Design the insulating piece that clamps a small sensor cell to a gauge's header and shields the pins. Datum: header face, z = 0, gauge axis at the origin.
- Header: 26.8 mm across; M2 screws with 4.5 mm washers on a 22.4 mm circle at 40, 140, 225 and 315°.
- Cell at (0, 7.8): 8 mm wide, top at 17; flange 9.4 mm wide from 1.5 to 2.5. Below the flange a 9.7 mm rubber ring is squeezed to 1.5 mm. Pressure lifts the cell with 35 N. A flat on its top 2.5 mm, 3.4 mm towards the origin, sets its angle.
- Three 2 mm sockets come down over the cell's posts to 18.7, from a second board whose underside is at 23.1.
- 1 mm pins at (−4.7, −2.7) and (−0.5, −5.4); their sockets end at 18.7.
- A 4 mm glass bead at the origin carries 3 kV.
- A circuit board at 6.5 to 8.1 has an 11.8 mm hole round the cell and a 4.4 mm slot round the pins.
- The gauge's outer housing slides on from above. Its keys, at 0° and 13.6 mm from the axis, pass the header's edge on their way into an alignment groove in the gauge's side; a mark must show where that groove is.
- Up to 60 °C; 5,000 a year; tools open straight.

The piece must insulate and keep a rubber ring squeezed for years, so it needs a plastic that creeps little. Glass-filled PPS does both, and moulding makes the whole shape in one shot.

A 3 mm plate covers the header. Pockets 1.2 mm deep take the washers and leave 1.8 mm under them. The pockets run out to the edge, so they need no thin outer wall.

Over the cell stands a tower, 11 mm at its foot. Its bore steps at z = 2.5, and that ledge holds the flange down. Higher up, a flat key turns the cell to its angle. The tower's open mouth, 8 mm wide, lets the three sockets reach the posts.

Two sleeves, 3.6 mm outside, guard the pins up to z = 18, just short of their sockets. Tower and sleeves taper by 0.5° so that they leave the tool, and both pass the circuit board without touching. A shallow arrow is sunk into the plate.

The model, in build123d:

```python
"""Pirani housing."""

import math
from build123d import *

BODY_Z = 68
KEY_PLAY = 0.2
BOLT_CIRCLE, BOLT_ANGLES = 22.4, (40, 140, 225, 315)  # uneven, so that the head screws on one way only
M2_CLEAR = 2.2
LEAD_IN = 0.6
HEADER_D = 26.8
HEADER_T = 2
SPIGOT = 2
HEADER_Z = BODY_Z + HEADER_T
BEAD_L = HEADER_T + SPIGOT
FUSE_GAP = 0.05
ANODE_BEAD_D = 4
PIN_R = 5.4
STRIKER_ANGLE = 210
EARTH_ANGLE = 265
PIRANI_Y = 7.8
PIRANI_D = 8
PIRANI_L = 10.5
GLAND = 1.5
FLANGE_D = 9.4
FLANGE_T = 1
SKIRT = 3
LAP = 0.5
CAP_Z = HEADER_Z + PIRANI_L - LAP + SKIRT
CAP_FLAT_R, CAP_FLAT_H = 3.4, 2.5
PLATE_T = 3
POCKET = 1.2
POCKET_D = 4.9
TOWER_D, TOWER_Z, TOWER_PLAY, SLOT_W = 11, 92.5, 0.4, 3
SLEEVE_D, SLEEVE_Z, SLEEVE_BORE = 3.6, 88, 1.8
ARROW_X, ARROW_R = 9.8, 2.5
PIN_DRAFT = 0.5
DRAFT = 1
MARK_DEPTH = 0.3
UP = (Align.CENTER, Align.CENTER, Align.MIN)
DOWN = (Align.CENTER, Align.CENTER, Align.MAX)


def tan(angle):
    return math.tan(math.radians(angle))


def polar(radius, angle):
    return radius * math.cos(math.radians(angle)), radius * math.sin(math.radians(angle))


BOLTS = [polar(BOLT_CIRCLE / 2, a) for a in BOLT_ANGLES]
STRIKER_AT, EARTH_AT = polar(PIN_R, STRIKER_ANGLE), polar(PIN_R, EARTH_ANGLE)


def pirani_housing_outside():
    tower_h = TOWER_Z - HEADER_Z
    with BuildPart() as outside:
        with BuildSketch():
            Circle(HEADER_D / 2)
        extrude(amount=PLATE_T - LEAD_IN, taper=DRAFT)
        extrude(outside.faces().sort_by(Axis.Z)[-1], LEAD_IN, taper=45)  # slips past the keys
        with BuildSketch(Plane.XY.offset(PLATE_T)):
            with Locations(*[Location(polar(BOLT_CIRCLE / 2 + 2, a), a) for a in BOLT_ANGLES]):  # screw pockets
                SlotCenterToCenter(4, POCKET_D)
        extrude(amount=-POCKET, mode=Mode.SUBTRACT)
        with BuildSketch(Plane.XY.offset(PLATE_T)), Locations((ARROW_X, 0)):  # points at the alignment groove
            RegularPolygon(ARROW_R, 3)
        extrude(amount=-MARK_DEPTH, mode=Mode.SUBTRACT)
        with BuildSketch():
            with Locations((0, PIRANI_Y)):
                Circle(TOWER_D / 2)
        extrude(amount=tower_h - LEAD_IN, taper=PIN_DRAFT)
        extrude(outside.faces().sort_by(Axis.Z)[-1], LEAD_IN, taper=45)  # finds its hole in the power board
        with BuildSketch():
            with Locations(STRIKER_AT, EARTH_AT):
                Circle(SLEEVE_D / 2)
        extrude(amount=SLEEVE_Z - HEADER_Z, taper=PIN_DRAFT)
        with BuildSketch(Plane.XY.offset(tower_h)):  # mouth for the Pirani contacts
            with Locations((0, PIRANI_Y)):
                Circle(PIRANI_D / 2)
        extrude(amount=CAP_Z + BEAD_L + TOWER_PLAY - TOWER_Z, taper=DRAFT, mode=Mode.SUBTRACT)
        with Locations((0, PIRANI_Y, tower_h)):
            Box(TOWER_D, SLOT_W, POCKET, align=DOWN, mode=Mode.SUBTRACT)
    return outside.part


def pirani_housing_room():
    depth = CAP_Z + BEAD_L + TOWER_PLAY - HEADER_Z
    with BuildPart() as room:
        with BuildSketch():
            with Locations((0, PIRANI_Y)):
                Circle(PIRANI_D / 2 + FUSE_GAP + depth * tan(PIN_DRAFT))
        extrude(amount=depth, taper=PIN_DRAFT)
        with Locations((0, PIRANI_Y - CAP_FLAT_R - FUSE_GAP, depth)):  # key for the cap's flat
            Box(PIRANI_D, PIRANI_D, CAP_FLAT_H, align=(Align.CENTER, Align.MAX, Align.MAX), mode=Mode.SUBTRACT)
        with Locations((0, PIRANI_Y)):  # the gasket's gland; its roof holds the Pirani tube down by the flange
            Cylinder(FLANGE_D / 2 + FUSE_GAP, GLAND + FLANGE_T, align=UP)
        with BuildSketch():
            with Locations(STRIKER_AT, EARTH_AT):
                Circle(SLEEVE_BORE / 2)
        extrude(amount=SLEEVE_Z - HEADER_Z, taper=PIN_DRAFT)
        Cylinder(ANODE_BEAD_D / 2 + KEY_PLAY, PLATE_T, align=UP)
        with Locations(*BOLTS):
            Cylinder(M2_CLEAR / 2, PLATE_T - POCKET, align=UP)
    return room.part


with BuildPart() as housing:
    add(pirani_housing_outside())
    add(pirani_housing_room(), mode=Mode.SUBTRACT)

result = housing.part
```
